A steel hub turns on the outer rings of a thin bearing pair, and something has to tie the two together from above. The whole arm, 3.4 kg, hangs through this piece: 33 N plus 0.7 N m.

Datum: the pair's top face, centred on the axis.
- The bearing's outer rings are 76.2 mm outside and about 69 mm inside.
- The hub's top stands 0.02 mm below the datum and reaches out to Ø94.8. It has eight M3 threads at 42.8 mm radius.
- A fixed shoulder of Ø67.3 stands on the bearing's inner ring.
- A fixed plate lies 3.6 mm above the datum.
- An encoder ring with a 95 mm bore surrounds the place.

It works dry, from −15 to +25 °C. We build three a year.

Only 3.6 mm of height is free, so this is a flat ring 2.8 mm thick, leaving 0.8 mm under the fixed plate. Eight M3 screws are countersunk flush. Their cones go 1.66 mm deep and leave 1.1 mm below.

The bore is Ø72.4. It covers the outer bearing ring by 1.9 mm and stays 2.5 mm away from the fixed shoulder. The outside is Ø94, which leaves 0.8 mm of rim beyond the countersinks and 0.5 mm to the encoder ring.

Because the hub's top lies 0.02 mm low, the ring meets the bearing first and the screws spring it down. Flatness therefore matters more than outline. The ring is cut by laser from stainless 420, ground on both faces, then drilled and countersunk. The steel matches the hub's shrinkage.

The model, in build123d:

```python
"""Outer clamp ring."""

from math import cos, radians, sin
from build123d import *

def polar(r, angle):
    return r * cos(radians(angle)), r * sin(radians(angle))


def circle_of(r, count, first=0):
    return [polar(r, first + 360 * k / count) for k in range(count)]


POST_D = 2.184  # 2-56 UNC, a size that this ring does not use
CLEAR = {POST_D: 2.35, 2.5: 2.9, 3: 3.4, 4: 4.5, 5: 5.5}
SUNK_HEAD = 2.24  # ISO 10642, in diameters
BEARING_RO = 38.1
SHOULDER = 1.9  # how far this ring reaches in over the bearing's outer ring
OUTER_SCREWS = circle_of(42.8, 8, 22.5)
OUTER_R = 47
OUTER_T = 2.8
UP = (Align.CENTER, Align.CENTER, Align.MIN)


def on_top(points, z):
    return [Location((x, y, z)) for x, y in points]


with BuildPart() as ring:
    Cylinder(OUTER_R, OUTER_T, align=UP)
    Hole(BEARING_RO - SHOULDER)
    with Locations(*on_top(OUTER_SCREWS, OUTER_T)):
        CounterSinkHole(CLEAR[3] / 2, 3 * SUNK_HEAD / 2, counter_sink_angle=90)

result = ring.part
```
